- Turns one rotor of a toy quadcopter, driven by a small motor's pinion. The craft has four, so 200,000 a year.
- Pinion: 12 teeth, module 0.4, 20°, profile shift +0.3, on centres of 11.2 mm. Ratio 3.67 : 1.
- Heights are measured down from the lower bearing's face. The pinion's teeth span 0.4 to 4.2 mm.
- Shaft: a 1.8 mm knurled end from 0.2 to 4.2 mm. The gear is pressed on from below.
- Bearing: the inner ring is 2.9 mm across, in a shield recess 4.2 mm across and 0.2 mm deep. The rotor's lift, up to 0.55 N, pushes the gear against this ring; leave 0.2 mm of end play.
- Room: a cup of 9.7 mm radius, 5.6 mm deep. Under the gear, between 3.4 and 8.6 mm from the axis, the head of the foot's tenon stands 1.3 mm up from the floor, which leaves 4.3 mm there.
- Peak torque 5.9 mN m. Speed at full throttle about 9,100 rpm, on a cell a little over half full.
- It runs dry, with some dust, and should be light.

The ratio fixes 44 teeth. The centre distance is the standard one, so the pinion's +0.3 shift is answered with -0.3 here. The tips then reach 9.08 mm, about 0.6 mm inside the cup.

Tooth load is 5.9 / 8.8 = 0.67 N. On a face 2.4 mm wide that bends a tooth with about 2 MPa, which is little for acetal, and acetal runs well dry. Moulding gives the teeth without cutting.

With so little load, most of the disc can go. A rim about 1 mm thick under the teeth hangs on six spokes of 1.2 x 1.2 mm.

The hub is 4 mm long for grip, with a 1.75 mm bore on the 1.8 mm knurl and a lead-in at the top. Its end is 3.7 mm across, so it bears on the inner ring and clears the outer one. The gate goes on the hub's lower end, so the rim fills evenly and the running face stays clean.

The model, in build123d:

```python
"""Spur gear, on the z axis. z points up, and the lower bearing's face lies at z = 23 (CUP_TOP)."""

import math
from build123d import *

DRAFT = 1
GRIP = 0.05  # interference of the gear on its knurl
CUP_TOP = 23
MODULE = 0.4
GEAR_TEETH = 44
SHIFT = 0.3
BACKLASH = 0.1
GEAR_Z, GEAR_W, GEAR_RIM_R, GEAR_SPOKES, GEAR_SPOKE, GEAR_HUB_D = 19.5, 2.4, 7.2, 6, 1.2, 3.7
STUB_D = 1.8
STUB_END = 18.8
END_PLAY = 0.2


def slope(angle):
    return math.tan(math.radians(angle))


def post(d, root, tip, draft=DRAFT):
    """A round boss or core pin on the z axis, d across at its tip and widening to its root."""
    high = abs(tip - root)
    plane = Plane((0, 0, root), x_dir=(1, 0, 0), z_dir=(0, 0, tip - root))
    return Solid.make_cone(d / 2 + high * slope(draft), d / 2, high, plane) if draft else Solid.make_cylinder(d / 2, high, plane)


def prism(sketch, root, tip, draft=DRAFT):
    """The sketch, lying at height root, drawn up or down to tip while it narrows by the draft."""
    way = Vector(0, 0, abs(tip - root))
    solid = Solid.extrude_taper(sketch.face(), way, draft) if draft else Solid.extrude(sketch.face(), way)
    return Pos(0, 0, root) * (solid if tip > root else solid.mirror(Plane.XY))


def spur_outline(teeth, shift, phase):
    """Involute teeth of 20 degrees; the first is centred on the angle phase."""
    pressure = math.radians(20)
    pitch_r = MODULE * teeth / 2
    base_r, tip_r, root_r = pitch_r * math.cos(pressure), pitch_r + MODULE * (1 + shift), pitch_r - MODULE * (1.25 - shift)
    involute = lambda r: math.tan(a := math.acos(min(base_r / r, 1))) - a
    thick = MODULE * (math.pi / 2 + 2 * shift * math.tan(pressure)) - BACKLASH / 2
    half = lambda r: thick / (2 * pitch_r) + involute(pitch_r) - involute(r)
    at = lambda r, a: (r * math.cos(a), r * math.sin(a))
    radii = (root_r, (max(root_r, base_r) + tip_r) / 2, tip_r)
    with BuildSketch() as sketch:
        with BuildLine():
            for k in range(teeth):
                a, step = math.radians(phase) + 2 * math.pi * k / teeth, 2 * math.pi / teeth
                rising = ThreePointArc(*[at(r, a - half(r)) for r in radii])
                falling = ThreePointArc(*[at(r, a + half(r)) for r in radii[::-1]])
                Line(rising @ 1, falling @ 0)
                Line(falling @ 1, at(root_r, a + step - half(root_r)))
        make_face()
    return sketch.sketch


hub_top = CUP_TOP - END_PLAY
with BuildPart() as gear:
    add(prism(spur_outline(GEAR_TEETH, -SHIFT, 180 + 180 / GEAR_TEETH), GEAR_Z, GEAR_Z + GEAR_W, 0))
    add(post(2 * GEAR_RIM_R, GEAR_Z, GEAR_Z + GEAR_W, 0), mode=Mode.SUBTRACT)
    with Locations((0, 0, GEAR_Z + GEAR_W / 2)):
        with PolarLocations(GEAR_RIM_R / 2 + 0.3, GEAR_SPOKES):
            Box(GEAR_RIM_R, GEAR_SPOKE, GEAR_SPOKE)
    for end in (STUB_END, hub_top):
        add(post(GEAR_HUB_D, (STUB_END + hub_top) / 2, end))
    add(post(STUB_D - GRIP, STUB_END, hub_top, 0), mode=Mode.SUBTRACT)
    add(post(STUB_D - GRIP, hub_top, hub_top - 0.3, 20), mode=Mode.SUBTRACT)

result = gear.part
```
